A track tensioner's spring needs something solid to push against, inside a closed side frame. Design that seat; we build 600 frames a year.

Datum: track middle (u), ground (z). The spring is 12 mm outside and 7.2 mm inside, centred at u = 0, z = 40, and pushes with up to 335 N. An M6 rod runs through it and on to the rear, sliding as the idler recoils.

The frame's walls face each other at u = ±19.5. The inner wall, at −19.5, is 3 mm thick and has a slot 3.3 wide and 7.3 high at z = 62.5. The roof's underside falls in a straight line from z = 68.9 at the inner wall to 57.0 at the outer one, into which it bends with an inside radius of 2 mm. A bottom roller turns underneath: its flanges, 21 mm across, reach z = 32, and its axis is 8.5 mm ahead of the seat's front face. Damp and grit get in.

335 N in the middle of a 39 mm span decides the thickness. On simple supports the moment is 335 × 39 / 4 = 3.3 N m. Through the rod hole, 23 mm of plate height remains. At 3 mm thick that gives 95 MPa; at 1.5 mm it would be 380 MPa, and mild steel yields at 235. So it is 3 mm plate, laser-cut, and welded to both walls, which stiffens it further. Against the damp, the frame is painted once it is welded.

The rod hole is 7 mm: loose on the M6 rod, yet smaller than the spring's inside, so the whole wire has a seat. The lower edge is at 33 mm. That is 1 mm under the spring, and leaves nearly 4 mm to the roller's flanges.

The upper edge follows the roof, with a 3 mm corner radius that clears the bend. A tab, 7 mm high and 2.5 mm deep, sets the plate in the inner wall's slot, so its place along the frame, and with it the spring's preload, needs no measuring.

The part in CadQuery (millimetres):

```python
"""Bulkhead. The recoil spring's seat."""

import math
import cadquery as cq

THIN = 1.5
PLATE = 3
BEND_R = 2
CLEAR = {2: 2.4, 2.5: 2.9, 3: 3.4, 4: 4.5, 6: 7}  # clearance holes, by thread
IDLER_Z = 40
INSIDE = 19.5  # half the width between the walls
ROOF_Z = 70.5
ROOF_SLOPE = 17
ARCH_Z = 33
TAB_Z = 62.5
TAB_H = 7
TAB_DEPTH = 2.5
ROD_D = 6


def cos(degrees):
    return math.cos(math.radians(degrees))


def tan(degrees):
    return math.tan(math.radians(degrees))


def roof_z(u):
    """The height of the side frame's sloping top."""
    return ROOF_Z - (u + INSIDE) * tan(ROOF_SLOPE)


WALL_TAB = [(-INSIDE - u, TAB_Z + way * TAB_H / 2) for u, way in ((0, -1), (TAB_DEPTH, -1), (TAB_DEPTH, 1), (0, 1))]

under = THIN / cos(ROOF_SLOPE)
bulkhead = (
    cq.Workplane("XZ")
    .polyline([(-INSIDE, ARCH_Z), (INSIDE, ARCH_Z), (INSIDE, roof_z(INSIDE) - under), (-INSIDE, ROOF_Z - under), *WALL_TAB[::-1]])
    .close()
    .moveTo(0, IDLER_Z)
    .circle(CLEAR[ROD_D] / 2)
    .extrude(PLATE / 2, both=True)
    .edges("|Y")
    .edges(">X")
    .edges(">Z")
    .fillet(BEND_R + 1)
)

result = bulkhead
```
